As a breaker truck leaves its test position, a bar on its right side moves out by 10 mm and blocks the cubicle's earthing switch. This rod pushes the bar. If the switch is already closed, its catch holds the bar, and the rod must stop the truck.

Distances run inward from the outer face of the chassis side, at rest.

- Bar: lies on that face; an M6 screw comes through it on the rod's axis.
- Bores: 10.3 mm from 0 to 3 mm, 10.8 mm from 80 to 83 mm, 10.3 mm from 223 to 228 mm.
- Cam: an 8 mm thick edge at 239 mm, with a 40° ramp that moves across the rod's end.
- Return spring: 11.6 mm inside, between the chassis side and a stop due at 47 mm.
- Load, with the crank forced: 6.7 kN across the tip and 6.5 kN along the rod.
- 800 a year, indoors.

This rod is a cam follower that normally moves a light bar, but once blocked it takes the whole force of a forced crank. That case sets the material: toughened 42CrMo4 bright bar, 10 mm in diameter, sawn, finished on the lathe and zinc plated.

The ramp touches the tip about 10 mm outside the last guide and 3.6 mm off the axis. The bending moment is 6.7 kN x 10.1 mm - 6.5 kN x 3.6 mm = 44 N m. Over 98 mm³ that is 450 MPa, and the thrust adds 83 MPa. S355 would bend; the toughened steel doesn't.

- **Length:** 239 mm, from the bar to the cam's edge, so the bar rests on the chassis at test.
- **Tip:** its edge is rounded by 4 mm, so that it climbs the ramp and doesn't dig in.
- **Outer end:** tapped M6 for the bar's screw.
- **Groove:** 8 mm in diameter, for a clip that the return spring pushes on.

CAD program (build123d, mm):

```python
"""Lock guide rod. Stands in line with the cubicle's catch, and takes its blocking force straight to the cam bar"""

import math
from build123d import *

O = (0, 0)
RIGHT = (1, 0, 0)
BACK = (0, 1, 0)
UP = (0, 0, 1)
TRUCK_HALF = 298
CAM_BAR_X = (25, 69)
EARTH_LOCK_TRAVEL = 10
LOCK_ROD_TIPS = [CAM_BAR_X[1] - k * EARTH_LOCK_TRAVEL for k in (2, 1)]  # from the truck's middle; the second is this rod's, the first belongs to another rod on the same bar
LOCK_CLIP_X = 250


def corner(before, here, after):
    """Start, middle and end of the arc that rounds a corner (u, v, radius)."""
    a, b, c = (Vector(*p[:2]) for p in (before, here, after))
    back, on = (a - b).normalized(), (c - b).normalized()
    half = math.radians(back.get_angle(on)) / 2
    reach = here[2] / math.tan(half)
    return [b + back * reach, b + (back + on).normalized() * (here[2] / math.sin(half) - here[2]), b + on * reach]


def outline(*points):
    """A closed outline; a third number rounds that corner."""
    corners = [corner(points[k - 1], p, points[(k + 1) % len(points)]) if len(p) > 2 and p[2] else [Vector(*p[:2])] for k, p in enumerate(points)]
    with BuildSketch() as sketch:
        with BuildLine():
            for here, following in zip(corners, corners[1:] + corners[:1]):
                if len(here) == 3:
                    ThreePointArc(*here)
                if (following[0] - here[-1]).length > 1e-6:
                    Line(here[-1], following[0])
        make_face()
    return sketch.sketch


def rect(u0, u1, v0, v1, r=0):
    return outline((u0, v0, r), (u1, v0, r), (u1, v1, r), (u0, v1, r))


SKETCH_PLANES = {"X": (Plane.YZ, RIGHT), "Y": (Plane.XZ, BACK), "Z": (Plane.XY, UP)}
LATHE_PLANES = {"X": (Plane.YX, Axis.X), "Y": (Plane.XY, Axis.Y), "Z": (Plane.XZ, Axis.Z)}


def pad(axis, sketch, start, end, mode=Mode.ADD):
    plane, way = SKETCH_PLANES[axis]
    extrude(Pos(Vector(way) * min(start, end)) * (plane * sketch), abs(end - start), dir=way, mode=mode)


def boss(axis, d, start, end, spots=(O,), mode=Mode.ADD):
    with BuildSketch() as circles:
        with Locations(*spots):
            Circle(d / 2)
    pad(axis, circles.sketch, start, end, mode)


def drill(axis, d, start, end, spots=(O,)):
    boss(axis, d, start, end, spots, Mode.SUBTRACT)


def spin(axis, sketch, mode=Mode.ADD, centre=(0, 0, 0)):
    """Revolves a section drawn in (radius, level)."""
    plane, line = LATHE_PLANES[axis]
    revolve(Pos(centre) * (plane * sketch), Axis(centre, line.direction), mode=mode)


def groove(axis, d, start):
    """For the DIN 6799 clip of that size, which lies from start onward."""
    spin(axis, rect(d / 2, d, start - 0.03, start + E_CLIPS[d][1] + 0.03), Mode.SUBTRACT)


E_CLIPS = {4: (9, 0.7), 8: (16, 1), 12: (23, 1.3)}
tip = LOCK_ROD_TIPS[1]

with BuildPart() as rod:
    spin("X", outline((0, tip - TRUCK_HALF), (5, tip - TRUCK_HALF, 4), (5, 0), (0, 0)))
    groove("X", 8, LOCK_CLIP_X - TRUCK_HALF)
    drill("X", 6, -12, 0)

result = rod.part
```
